Twenty arc magnets have to be glued at even spacing round the inside of a steel cup, and they attract and repel each other while the glue sets. Each spans 15.4° on an 18° pitch, from radius 26.9 to 28.4 mm, and is 10 mm long; the rear ends must all stand 3.1 mm ahead of the cup's floor. The cup's bore is 28.43 mm in radius, with an inside corner of 3.1 mm radius at the floor. A fixed core of 26.5 mm radius lies within. The part that spaces the magnets stays in the motor, which may reach 85 °C, and must not conduct flux between them. Yearly need: 100,000.

A ring with twenty fingers sets both the depth and the spacing. PA6-GF30 is non-magnetic and stiff when warm, and injection moulding forms all the fingers at once.

The ring's flat front is the shoulder on which the magnets stand, 3.1 mm from the floor. It is 1.6 mm high, and its outside follows the cup's corner with 0.08 mm left for glue. Its inside starts at radius 26.9 mm, flush with the magnets, so it keeps their 0.4 mm gap to the core.

The gap between neighbouring magnets is about 1.25 mm at mid-thickness. Fingers 1.05 mm wide leave 0.1 mm each side. They are 5 mm high, half the magnets' length, and their last millimetre narrows to 0.5 mm to lead the magnets in.

The part in FreeCAD (millimetres):

```python
"""Magnet cage. z is the cup's axis and points to its open end; z = 0 lies 22.3 ahead of the cup's floor."""

import math
import FreeCAD as App
import Part
from FreeCAD import Vector

DRAFT = 1  # degrees, on moulded and cast faces
GLUE = 0.03  # bond line
POLES = 20
STATOR_D = 53
SHEET, SHEETS = 0.5, 16
STACK = SHEET * SHEETS
STACK_Z = -11
STACK_BACK_Z = STACK_Z - STACK
AIR_GAP = 0.4
MAGNET_T = 1.5
MAGNET_R = STATOR_D / 2 + AIR_GAP
MAGNET_Z = STACK_BACK_Z - 0.2  # the magnets' rear ends
FINGER_W, FINGER_T, FINGER_H = 1.05, 1.2, 5
FINGER_TIP, FINGER_POINT = 0.5, 1  # leads the magnets in
CAGE_GLUE = 0.08  # bond line in the cup's drawn corner
CUP_CORNER = 3.1
CUP_IN = MAGNET_R + MAGNET_T + GLUE
CUP_FLOOR_Z = -22.3


def lean(height, angle=DRAFT):
    return height * math.tan(math.radians(angle))


def cage_finger():
    """It stands between two magnets, about the x axis."""
    draft = 2 * lean(FINGER_H - FINGER_POINT, DRAFT * 0.6)
    x = MAGNET_R + MAGNET_T / 2
    sections = []
    for height, thickness, width in (
        (0, FINGER_T, FINGER_W),
        (FINGER_H - FINGER_POINT, FINGER_T - draft, FINGER_W - draft),
        (FINGER_H, FINGER_T - 2 * draft, FINGER_TIP),
    ):
        z = MAGNET_Z + height
        a, b = thickness / 2, width / 2
        sections.append(Part.makePolygon([
            Vector(x - a, -b, z),
            Vector(x + a, -b, z),
            Vector(x + a, b, z),
            Vector(x - a, b, z),
            Vector(x - a, -b, z),
        ]))
    return Part.makeLoft(sections, True, True)  # solid, ruled


outer, corner_z = CUP_IN - CAGE_GLUE, CUP_FLOOR_Z + CUP_CORNER
corner_r = CUP_CORNER - CAGE_GLUE
back_z = corner_z - 1.6


def on_corner(angle):
    """A point on the ring's round outside, at an angle in radians below its top edge."""
    return Vector(outer - corner_r + corner_r * math.cos(angle), 0, corner_z - corner_r * math.sin(angle))


back_angle = math.asin((corner_z - back_z) / corner_r)
inner_back = Vector(MAGNET_R + lean(MAGNET_Z - back_z), 0, back_z)
inner_top = Vector(MAGNET_R, 0, MAGNET_Z)
outer_top, outer_back = on_corner(0), on_corner(back_angle)

profile = Part.Wire([
    Part.LineSegment(inner_back, inner_top).toShape(),
    Part.LineSegment(inner_top, outer_top).toShape(),
    Part.Arc(outer_top, on_corner(back_angle / 2), outer_back).toShape(),
    Part.LineSegment(outer_back, inner_back).toShape(),
])
ring = Part.Face(profile).revolve(Vector(0, 0, 0), Vector(0, 0, 1), 360)

finger = cage_finger()
fingers = [finger.rotated(Vector(0, 0, 0), Vector(0, 0, 1), (i + 0.5) * 360 / POLES) for i in range(POLES)]
cage = ring.multiFuse(fingers)

result = cage
Part.show(result)
```
